- Pushes a breaker's crossbar to close three contacts; two links work side by side as the lower half of a toggle.
- Measured from the knee pin, 5 mm in diameter, the 5 mm drive pin on the crossbar lies 27.4 mm away.
- The links must hold the knee pin, on whose ends two springs pull. The drive pin is fixed in the crossbar's carrier, and the links turn on it.
- At the drive pin, each link runs in a gap of 2.3 mm between the contact arm and a cheek of the carrier.
- Closed, three contacts press with up to 49 N each, 88 mm from the crossbar's axis. The drive pin works on an arm of 27 mm, so the pair carries 3 x 49 x 88 / 27 = 480 N in compression.
- Any play at the pins is lost from the contacts' travel.
- 2,000 a year are needed.

Two pins and a narrow gap leave a plain flat link: two round ends of 11 mm, joined by straight sides. At 2 mm thick it keeps 0.3 mm of the gap free, and arm and cheek stop it wandering off the drive pin, so no clips are needed.

Each link carries 240 N. On a pin hole that is 240 / (5 x 2) = 24 MPa, and between the holes 240 / (11 x 2) = 11 MPa. C45 takes this easily without hardening.

The fits matter more than strength. One hole is reamed 0.03 mm under the pin's size, so that it grips the knee pin. The other is 0.07 mm over, enough to turn on the drive pin while losing little contact travel. Both are reamed in a jig, which also keeps their distance alike in the pair. For 2,000 a year the outline is laser-cut, and the link is blackened.

The part in CadQuery (millimetres):

```python
"""Lower link. From the knee along x to the centre arm's pin."""

from math import atan2, cos, degrees, dist, radians, sin
import cadquery as cq

BRACKET_T = 2
TIGHT = 0.03
SNUG = 0.07
CASE_SPLIT = 40
CROSSBAR = (-14, CASE_SPLIT)
ARM_PIN = (30, -16.5)
PIVOT = 5
TOGGLE_PIN = (12, 71)
UPPER_LINK = 21
KNEE_SHORT = 4.5
LINK_EYE = 5.5
CRADLE_PIN = (42, 81)
LATCH_PIN = (-25, 61)
HOOK_AT = (4.5, 12)
LATCH_PLAY = 1.2  # the toggle hangs from a latched lever, the cradle, whose tip has risen this far when the contacts are closed


def polar(origin, radius, angle):
    return origin[0] + radius * cos(radians(angle)), origin[1] + radius * sin(radians(angle))


def bearing(a, b):
    return degrees(atan2(b[1] - a[1], b[0] - a[0]))


def turned(point, angle, origin=(0, 0)):
    return polar(origin, dist((0, 0), point), bearing((0, 0), point) + angle)


def seen(point, origin, angle=0):
    """A point as a piece sees it that lies at the origin, turned by the angle."""
    return polar((0, 0), dist(origin, point), bearing(origin, point) - angle)


HOOKED = turned(HOOK_AT, 0, LATCH_PIN)
CRADLE_LATCHED = round(degrees(LATCH_PLAY / dist(CRADLE_PIN, HOOKED)), 2)
LATCHED_PIN = turned(seen(TOGGLE_PIN, CRADLE_PIN), -CRADLE_LATCHED, CRADLE_PIN)
ARM_PIN_ON = turned(ARM_PIN, 0, CROSSBAR)
KNEE_ON = polar(LATCHED_PIN, UPPER_LINK, bearing(LATCHED_PIN, ARM_PIN_ON) - KNEE_SHORT)
LOWER_LINK = dist(KNEE_ON, ARM_PIN_ON)


link = (
    cq.Workplane("XZ")
    .pushPoints([(LOWER_LINK / 2, 0)])
    .slot2D(LOWER_LINK + 2 * LINK_EYE, 2 * LINK_EYE)
    .pushPoints([(0, 0)])
    .circle((PIVOT - TIGHT) / 2)
    .pushPoints([(LOWER_LINK, 0)])
    .circle((PIVOT + SNUG) / 2)
    .extrude(BRACKET_T / 2, both=True)
)

result = link
```
